On an 18650 cell the positive cap, 8 mm across, stands only 0.2 mm above the end of the can, whose 18.4 mm rim is negative. A metal strip 10 mm wide crosses that end, 0.3 mm above the cap, and is welded to it through raised spots that lie within 3.2 mm of the cell's axis. Keep the strip off the rim for the life of the pack, through welding heat and vibration. Assemblers place the piece by hand, before a plastic holder goes over the cell's end. Eight cells in each of 30,000 packs a year make 240,000 pieces.

Fibre card suits this place: it insulates, and unlike a thin plastic film it doesn't melt beside a weld. With adhesive on one side it stays where the assembler puts it, and a simple die cuts it from sheet.

- The outside is 17.6 mm, which covers the can's flat end but stays inside its 18.4 mm diameter, so the holder can slide over.
- The 10 mm hole leaves 1 mm round the cap. A washer placed slightly off centre still doesn't cover it.
- The ring is 3.8 mm wide, enough to handle and to stick.
- At 0.25 mm thick it rises 0.05 mm above the cap and leaves 0.25 mm below the strip. It therefore doesn't hold the weld spots off the cap.

CAD program (OpenSCAD, mm):

```openscad
// Insulating washer.

$fn = 96;

washer_d = 17.6;
washer_hole = 10;
washer_t = 0.25;

eps = 0.01;

module washer() {
    difference() {
        cylinder(d = washer_d, h = washer_t);
        translate([0, 0, -eps])
            cylinder(d = washer_hole, h = washer_t + 2 * eps);
    }
}

washer();
```
